Seal the lid of a belt case on a jetting head against spray and slurry. There is no pressure inside, only a toothed belt and some grease from the bearings.

Datum: centre of the case's rim. The rim and lid are 90 x 172.8 mm with 9 mm corner radii. The belt pocket is a slot with round ends, 82 mm wide and 164.8 mm long, and the belt runs close to its wall. Four M6 screws pass through at ±36 and ±77.4 mm. Both faces are milled or sheet aluminium, flat but not ground; the lid is 6 mm thick. The lid may sit between 0.5 and 1.2 mm above the rim. It comes off for belt changes. 40 a year.

The sealing land is only 4 mm wide along the sides and at the ends, too narrow for an O-ring groove with sound walls. A flat gasket uses all of it. NBR stands both water and bearing grease, and at 40 a year it is laser-cut from sheet without a tool.

I choose 1 mm. Tightened to 0.8 mm at the screws it is squeezed by a fifth there, enough to fill milling marks, and the lid stays inside its height range. A thicker, softer strip this narrow would bulge toward the belt.

Laid dry, the gasket would not surely seal the long sides. Squeezed by a fifth, solid NBR pushes back with about 1 MPa or more, which is 8 N/mm on the two 4 mm strips. Over the 154.8 mm between screws that would bow the 6 mm lid by about 0.5 mm, more than twice the 0.2 mm squeeze, so midway almost none is left. So it goes on with a 1 mm bead of oil-resistant silicone flange sealant all round on each face, left to set with the lid tightened. The bead passes the screw holes on the pocket's side, so that water which creeps down a screw stays out too. Each belt change then takes a new gasket and fresh sealant.

The outline and opening follow the rim exactly, so nothing hangs into the pocket. The screw holes are 7 mm, loose on M6, so the gasket drops over the screws without buckling. At least 5 mm of rubber remains round each hole.

The model, in FreeCAD:

```python
"""Case gasket. The origin is the centre of the pocket's round end at -y, 41.4 mm from the rim's centre; z = 0 lies on the rim."""

import FreeCAD as App
import Part
from FreeCAD import Vector

CASE_W = 90
CASE_POCKET = 41
CASE_CORNER = 9
BELT_CENTRES = 82.8
GASKET_T = 1  # fitted with silicone flange sealant on both faces, as the lid bows between its screws


def corners(a, b):
    return [(i * a, j * b) for j in (-1, 1) for i in (-1, 1)]


CASE_PATTERN = [(x, y + BELT_CENTRES / 2) for x, y in corners(CASE_W / 2 - CASE_CORNER, (BELT_CENTRES + CASE_W) / 2 - CASE_CORNER)]


def drill(shape, points, d, depth):
    return shape.cut([Part.makeCylinder(d / 2, depth, Vector(x, y, 0)) for x, y in points])


def case_outline(h):
    box = Part.makeBox(CASE_W, BELT_CENTRES + CASE_W, h, Vector(-CASE_W / 2, -CASE_W / 2, 0))
    upright = [e for e in box.Edges if e.BoundBox.XLength < 0.01 and e.BoundBox.YLength < 0.01]
    return box.makeFillet(CASE_CORNER, upright)


def belt_room(h):
    r = CASE_POCKET
    a, b = Vector(r, 0, 0), Vector(r, BELT_CENTRES, 0)
    c, d = Vector(-r, BELT_CENTRES, 0), Vector(-r, 0, 0)
    wire = Part.Wire([
        Part.LineSegment(a, b).toShape(),
        Part.Arc(b, Vector(0, BELT_CENTRES + r, 0), c).toShape(),
        Part.LineSegment(c, d).toShape(),
        Part.Arc(d, Vector(0, -r, 0), a).toShape(),
    ])
    return Part.Face(wire).extrude(Vector(0, 0, h))


gasket = case_outline(GASKET_T).cut(belt_room(GASKET_T))
gasket = drill(gasket, CASE_PATTERN, 7, GASKET_T)

result = gasket.removeSplitter()
Part.show(result)
```
